A linear motor's laminated core hangs under the roof of a moving table, and laminations cannot be tapped. Two of these parts give the screws something to hold.
- The core is a glued stack of 0.5 mm sheets, 36 wide. Its yoke is 8 high above the teeth, and its back lies against the roof. The sheets can be stamped to suit the part.
- Datum: middle of the stack's width, at the roof. M3 × 8 screws come down through the roof at 14 on either side and reach 4.4 below it.
- The magnets pull the core down with 540 N, shared by two parts. Along the core, one stands 16.5 from its middle and the other 31.5 on the other side.
- The part lies in the path of the yoke's flux.
- Needed: 1,000 a year.

The bar has to hook the sheets so that the core cannot drop, even if the glue fails. A dovetail does this: 10 wide at the bottom, with the top 2.5 mm narrowing at 30° a side to 7.1 at the roof. The sheets' lips rest on the slopes, and the screws draw bar and core up together.

At 6 high it leaves about 2 mm of yoke beneath. Because the bar is mild steel, S235, it carries part of the flux that its slot displaces; stainless 304 would leave a hole in the magnetic circuit.

It is 36 long, flush with the stack. Two M3 threads go right through, 28 apart, so there is no blind hole to tap. The screws engage 4.4 mm. The bar nearer the core's middle takes 540 × 31.5/48 = 354 N of the pull, so its screws carry 177 N each, still a light load for an M3. It is sawn from bar and the slopes are milled.

CAD program (build123d, mm):

```python
"""Upper core bar."""

from dataclasses import dataclass
from math import cos, radians, sin, tan
from build123d import *

LEAD_IN = 0.3
BALL = 4  # graded in steps of 1 um, which sets the preload of each row
BALL_PLAY = 0.5  # in the return passages
FOOT_GAP = 1  # between a foot and each wall of its channel
TURN_R = 4  # of the ball path in a return cap
PASSAGE = BALL + BALL_PLAY
CAP_L = 8
TOE_T = 2.5
KEEPER_T = 2.5
KEEPER_SCREW_INSET = 8
NOTCH_PITCH = 30
NOTCH_XS = (-NOTCH_PITCH, 0, NOTCH_PITCH)
TRACK_PLAY = 0.4
STOP_PLAY = 0.2
TOOTH_PITCH = 12
LAMINATION_T = 0.5
LINER_COLLAR = 2
SENSOR_D = 2
POT_END = 1
BAR_W, BAR_H, BAR_BEVEL_H, BAR_BEVEL = 10, 6, 2.5, 30
END_TOOTH_W, END_TOOTH_GAP, CORE_X = 2.6, 1, -7.5
POCKET_SIDE = 6
BAY_L = 14
BOARD_L = 14
MOTOR_LEAD_X = 14
PANEL_NOTCH_X = -NOTCH_PITCH / 2
HEAD_X = NOTCH_PITCH / 2
TAB_HOLE = 14.2
STOP_T = 5
STOP_FOOT_L = 15
BUMPER_L = 8


@dataclass(frozen=True)
class Slide:
    """The sizes in which the two axes differ. A carriage's heights count from the top of the ribs."""

    length: float
    width: float
    height: float
    rib: float
    bed: float
    channel_depth: float
    ball_drop: float
    stop_l: float  # what a stop takes of the bed
    bumper_reach: float  # from the base's end to the bumpers' faces
    carriage_l: float
    top: float
    flange_w: float
    flange_t: float
    flange_r: float
    neck_r: float
    shoulder_h: float
    slope: float
    recess_w: float
    recess_depth: float
    end_holes: tuple  # thread, distance from the foot's middle, height
    port: int  # which of them takes the grease
    pocket_l: float
    teeth: int
    stack: float
    bar_xs: tuple
    bar_holes: float
    motor_grip: float  # steel under the motor screws' heads
    magnets: int
    track_grip: float
    switch_x: float
    scale_x: float
    at: float  # where the carriage stands

    inner = property(lambda s: s.bed / 2 + s.rib)
    outer = property(lambda s: s.width / 2 - s.rib)
    channel = property(lambda s: s.outer - s.inner)
    foot_y = property(lambda s: (s.outer + s.inner) / 2)
    flank = property(lambda s: s.outer - FOOT_GAP)
    keeper_z = property(lambda s: -s.ball_drop - PASSAGE / 2)
    sole = property(lambda s: s.keeper_z - KEEPER_T)
    race_l = property(lambda s: s.carriage_l - 2 * (TOE_T + CAP_L))
    turn_y = property(lambda s: s.channel / 2 - FOOT_GAP / 2 - TURN_R)
    keeper_w = property(lambda s: 2 * (s.turn_y - TURN_R) + PASSAGE)
    keeper_xs = property(lambda s: [k * (s.race_l / 2 - KEEPER_SCREW_INSET) for k in (-1, 0, 1)])
    neck_z = property(lambda s: s.top - s.flange_t - s.neck_r)
    neck_y = property(lambda s: s.flank + (s.neck_r - (s.neck_z - s.shoulder_h) * cos(radians(s.slope))) / sin(radians(s.slope)))
    core_l = property(lambda s: s.teeth * TOOTH_PITCH + 2 * (END_TOOTH_GAP + END_TOOTH_W))
    tooth_xs = property(lambda s: [(k - (s.teeth - 1) / 2) * TOOTH_PITCH for k in range(s.teeth)])
    sheets = property(lambda s: round(s.stack / LAMINATION_T))
    pocket_w = property(lambda s: s.stack + 2 * POCKET_SIDE)
    board_x = property(lambda s: (s.pocket_l - BOARD_L - 1) / 2)
    rebate_run = property(lambda s: MOTOR_LEAD_X - CORE_X - s.tooth_xs[0])  # the cores lie in a rebate of the resin, from the first coil to the neck
    sensor_y = property(lambda s: -s.stack / 2 - LINER_COLLAR - SENSOR_D / 2)
    sensor_lead_x = property(lambda s: (CORE_X + s.core_l / 2 + POT_END + s.pocket_l / 2 - BAY_L) / 2)
    grease_ways = property(lambda s: [(k * (s.race_l + CAP_L) / 2, j * (s.foot_y + s.end_holes[s.port][1])) for k in (-1, 1) for j in (-1, 1)])
    motor_holes = property(lambda s: [(x, k * s.bar_holes / 2) for x in s.bar_xs for k in (-1, 1)])
    notch_holes = property(lambda s: [(x, k * (s.width / 2 - TAB_HOLE)) for k in (-1, 1) for x in NOTCH_XS])
    panel_hole = property(lambda s: (PANEL_NOTCH_X, s.width / 2 - TAB_HOLE))
    track_l = property(lambda s: s.length - 2 * s.stop_l - 1)
    track_w = property(lambda s: s.bed - 2 * TRACK_PLAY)
    stop_w = property(lambda s: s.bed - 2 * STOP_PLAY)
    stroke = property(lambda s: s.length - 2 * s.bumper_reach - s.carriage_l + 2 * s.recess_depth)


UPPER = Slide(
    length=260, width=140, height=19, rib=9, bed=39, channel_depth=10, ball_drop=4.5,
    stop_l=STOP_FOOT_L, bumper_reach=STOP_T + BUMPER_L,
    carriage_l=114, top=30, flange_w=102, flange_t=9, flange_r=2, neck_r=3, shoulder_h=5.5, slope=24,
    recess_w=52, recess_depth=4, end_holes=tuple((2.5, y, 2.5) for y in (-10.5, -3.5, 3.5, 10.5)),
    port=1, pocket_l=98, teeth=6, stack=36, motor_grip=3.6, magnets=25, track_grip=6, scale_x=HEAD_X,
    bar_xs=(-24, 24), bar_holes=28, switch_x=-40.5, at=18,
)
DOWN = (Align.CENTER, Align.CENTER, Align.MAX)


def through_hole(d, depth):
    """A cutter for a tapped or reamed hole that runs out, with its lead-in."""
    with BuildPart(mode=Mode.PRIVATE) as cutter:
        Cylinder(d / 2, depth, align=DOWN)
        Cone(d / 2, d / 2 + LEAD_IN, LEAD_IN, align=DOWN)
    return cutter.part


def bar_section(play=0.0):
    """Corners of a core bar, counter-clockwise; its narrow face lies at 0."""
    wide = BAR_W / 2 + play
    narrow = wide - BAR_BEVEL_H * tan(radians(BAR_BEVEL))
    half = [(wide, -BAR_H - play), (wide, -BAR_BEVEL_H), (narrow, 0)]
    return half + [(-x, y) for x, y in reversed(half)]


s = UPPER

with BuildPart() as bar:
    with BuildSketch(Plane.YZ):
        Polygon(*bar_section(), align=None)
    extrude(amount=s.stack / 2, both=True)
    with GridLocations(s.bar_holes, 0, 2, 1):
        add(through_hole(3, BAR_H), mode=Mode.SUBTRACT)

result = bar.part
```
